Inside one 101.6 mm cube of a walking robot, the main board and the battery must hang behind a face. Depth counts inward from the face's outer side, and the face itself is 3.2 mm thick. Two M2 screws, 36.9 mm left and right of centre, are available. The board is 56 × 44 mm, centred 3 mm above the face's middle, and its back is 11.2 mm deep; its lamp and buttons must show through the face's window. It is 1.6 mm thick and has four screw holes: two 24.5 mm left and right of centre, 15.5 mm below the face's middle, and two 22 mm left and right, 21.5 mm above it. Three cable sockets stand on its back, 14.5 mm below the face's middle, with their plugs up to 15 mm tall. The pack is 56 × 30 × 15 mm, weighs 48 g, and has to come out through the opposite window for charging. Five a year.

Board and pack are stacked on one holder. Two posts at the face's screws carry a 2 mm plate 4.2 mm behind the board, and the pack is strapped to the plate's far side, facing the window it leaves by. Two ribs, 56.4 mm apart, stop it sliding sideways.

The plate ends 9 mm below the face's middle, so the sockets and their plugs pass beneath it. Holes of 6 mm in it let a screwdriver reach the board's two upper screws; the lower two lie below the plate.

From each post a V of two arms, 6 mm wide and 4 mm thick, runs to the board's corners and leaves the front open to view. Bosses there have 1.8 mm holes for thread-forming screws.

It is printed in PLA with the arms and the posts' feet flat on the bed and support under the plate, so the layers run along the arms, which bend whenever a plug is pulled. They cross the posts, but the swinging pack can't split them there: at ten times its weight it pulls with 4.7 N, 22 mm from the face, which puts about 0.5 MPa on the two posts, and PLA's layers hold some 20 MPa.

CAD program (OpenSCAD, mm):

```openscad
// Board holder. In the frame of the face that it is screwed to: z points inward, y down.

$fn = 96;
eps = 0.01;

FACE = 3.2;
BOARD = 1.6;
BOARD_GUSSET_R = 34.8;
SCREW_R = 36.9;
M2_INSERT = 3;
INSERT_DEPTH = 3.5;
PILOT = 1.8;
POCKET_PLAY = 0.2;
FOOT_IN = 32.5;
FOOT_OUT = 40.3;
MAIN_W = 56;
MAIN_H = 44;
MAIN_UP = 3;
MAIN_DEPTH = 11.2;
MAIN_HOLES = [for (side = [-1, 1], p = [[24.5, -18.5], [22, 18.5]]) [side * p.x, p.y]];
HOLDER_GAP = 4.2;
HOLDER_T = 2;
HOLDER_POST = 10;
HOLDER_RIM = 6;
HOLDER_SKIN = 0.8;
HOLDER_ARM = 6;
HOLDER_ARM_T = 4;
HOLDER_BOSS = 5.4;
BATTERY = [56, 30, 15];
BATTERY_UP = 6;

plate = MAIN_DEPTH + HOLDER_GAP;
back = plate + HOLDER_T;
front = MAIN_DEPTH - BOARD;
top = -MAIN_UP - MAIN_H / 2 - 2;
low = BATTERY.y / 2 - BATTERY_UP;
holes = [for (p = MAIN_HOLES) [p.x, -p.y - MAIN_UP]];

module back_plate() {
    translate([0, 0, plate])
        linear_extrude(HOLDER_T)
            difference() {
                union() {
                    translate([0, (top + low) / 2])
                        offset(r = 3)
                            square([MAIN_W + 2 - 6, low - top - 6], center = true);
                    square([2 * FOOT_OUT, HOLDER_POST], center = true);
                }
                for (p = holes)  // for the driver
                    translate(p) circle(d = HOLDER_ARM);
            }
}

module posts() {
    for (side = [-1, 1])
        translate([side * (FOOT_IN + FOOT_OUT) / 2, 0, (FACE + back) / 2])
            cube([FOOT_OUT - FOOT_IN, HOLDER_POST, back - FACE], center = true);
}

// a V from each post to the board's corners
module arms() {
    translate([0, 0, FACE])
        linear_extrude(HOLDER_ARM_T)
            for (p = holes)
                hull() {
                    translate(p) circle(d = HOLDER_ARM);
                    translate([sign(p.x) * BOARD_GUSSET_R, 0]) circle(d = HOLDER_ARM);
                }
}

module bosses() {
    for (p = holes)
        translate([p.x, p.y, FACE + HOLDER_ARM_T / 2])
            cylinder(d = HOLDER_BOSS, h = front - FACE - HOLDER_ARM_T / 2);
}

// the battery lies between these
module rims() {
    for (side = [-1, 1])
        translate([side * (BATTERY.x / 2 + POCKET_PLAY + 1), 0, (plate + back + HOLDER_RIM) / 2])
            cube([2, HOLDER_POST, HOLDER_T + HOLDER_RIM], center = true);
}

difference() {
    union() {
        back_plate();
        posts();
        arms();
        bosses();
        rims();
    }
    for (p = holes)
        translate([p.x, p.y, FACE + HOLDER_SKIN])
            cylinder(d = PILOT, h = front - FACE - HOLDER_SKIN + eps);
    for (side = [-1, 1])
        translate([side * SCREW_R, 0, FACE - eps])
            cylinder(d = M2_INSERT, h = INSERT_DEPTH + eps);
}
```
